Two channel-shaped levers of a pair of pliers cross and turn on a single pin. Design the pin.

Across the tool, measured from the inner face of the near outer cheek:

- near outer cheek: 0 to 1.5 mm outward, hole 5.0 mm;
- inner lever: 11.5 mm over two cheeks, holes 6.0 mm, somewhere within 0 to 11.9 mm inward;
- far outer cheek: 11.9 to 13.4 mm inward, hole 6.0 mm.

All cheeks are 1.5 mm hardened, plated steel. The inner lever swings 46° and must stay free for 10,000 strokes, with oil. The outer cheeks must neither spread nor be squeezed together. A spring coil of 11.4 mm bore hangs on the middle of the pin.

The hardest squeeze puts 1,490 N across the pin, shared by the two sides. It goes in from the far side as the last piece and must not come undone. 100,000 are needed a year.

A plain rivet would draw the outer cheeks in as it is closed and pinch the inner lever. This one has a shoulder. The 5.9 mm shank is 13.4 mm long from the shoulder to the underside of the head, which matches the gap plus the far cheek. The tail then grips only the near cheek against the shoulder.

The tail is 4.9 mm outside with a 0.5 mm wall. It is rolled over to 6.9 mm and stands 1.2 mm proud. Its hole stops 0.7 mm short of the shoulder, so the shear plane is solid: 745 N / 18.9 mm² = 39 MPa.

The shank has 0.1 mm of play in the 6 mm holes for oil and free turning. A 9 mm domed head, 1.8 mm high, bears on the far cheek.

It is cold headed from C10C wire and annealed, since the tail has to stretch without splitting. The nickel is thin so that it follows the roll.

The model, in CadQuery:

```python
"""Rivet. Shoulder on z = 0: the rolled tail grips one outer cheek against it, and leaves the inner lever free."""

import math

import cadquery as cq

SHEET, SIDE_PLAY = 1.5, 0.2  # the play on each side takes up the scatter of two hardened and plated pressings
HANDLE_WIDTH = 11.5
INNER_WIDTH = HANDLE_WIDTH  # over the cheeks
OUTER_WIDTH = INNER_WIDTH + 2 * (SIDE_PLAY + SHEET)
PIVOT_HOLE = 6
TAIL_HOLE = 5
EDGE_R = 0.3
PIVOT_PLAY, TAIL_PLAY = 0.1, 0.1
SHANK_D = PIVOT_HOLE - PIVOT_PLAY
HEAD_D, HEAD_HEIGHT, HEAD_RIM = 9, 1.8, 0.5
TAIL_WALL, ROLL_R, ROLL_HEIGHT = 0.5, 0.75, 1.2
TAIL_FLOOR = 0.7  # from the shoulder to the floor of a blind tail

neck = OUTER_WIDTH - SHEET
top, brim = (0, neck + HEAD_HEIGHT), (HEAD_D / 2, neck + HEAD_RIM)
rise = HEAD_HEIGHT - HEAD_RIM
dome_r = (brim[0] ** 2 + rise**2) / (2 * rise)
dome_mid = (HEAD_D / 4, top[1] - dome_r + math.sqrt(dome_r**2 - (HEAD_D / 4) ** 2))

middle, turn = (TAIL_HOLE - TAIL_PLAY - TAIL_WALL) / 2, ROLL_R - TAIL_WALL / 2
crown = -SHEET - ROLL_HEIGHT + ROLL_R
bore_r, tail_r = middle - TAIL_WALL / 2, middle + TAIL_WALL / 2
lip_in, lip_out = bore_r + 2 * turn, tail_r + 2 * turn

# shank and domed head
body = (
    cq.Workplane("XZ")
    .polyline([(0, 0), (SHANK_D / 2, 0), (SHANK_D / 2, neck), (HEAD_D / 2, neck), brim])
    .threePointArc(dome_mid, top)
    .close()
    .revolve(360, (0, 0, 0), (0, 1, 0))
    .edges(cq.selectors.NearestToPointSelector((0, 0, brim[1])))
    .fillet(EDGE_R)
)

# blind tail, rolled outwards
tail = (
    cq.Workplane("XZ")
    .moveTo(0, 0)
    .lineTo(tail_r, 0)
    .lineTo(tail_r, crown)
    .threePointArc((middle + turn, crown - turn + TAIL_WALL / 2), (lip_in, crown))
    .lineTo(lip_in, -SHEET)
    .lineTo(lip_out, -SHEET)
    .lineTo(lip_out, crown)
    .threePointArc((middle + turn, crown - ROLL_R), (bore_r, crown))
    .lineTo(bore_r, -TAIL_FLOOR)
    .lineTo(0, -TAIL_FLOOR)
    .close()
    .revolve(360, (0, 0, 0), (0, 1, 0))
)

result = body.union(tail)
```
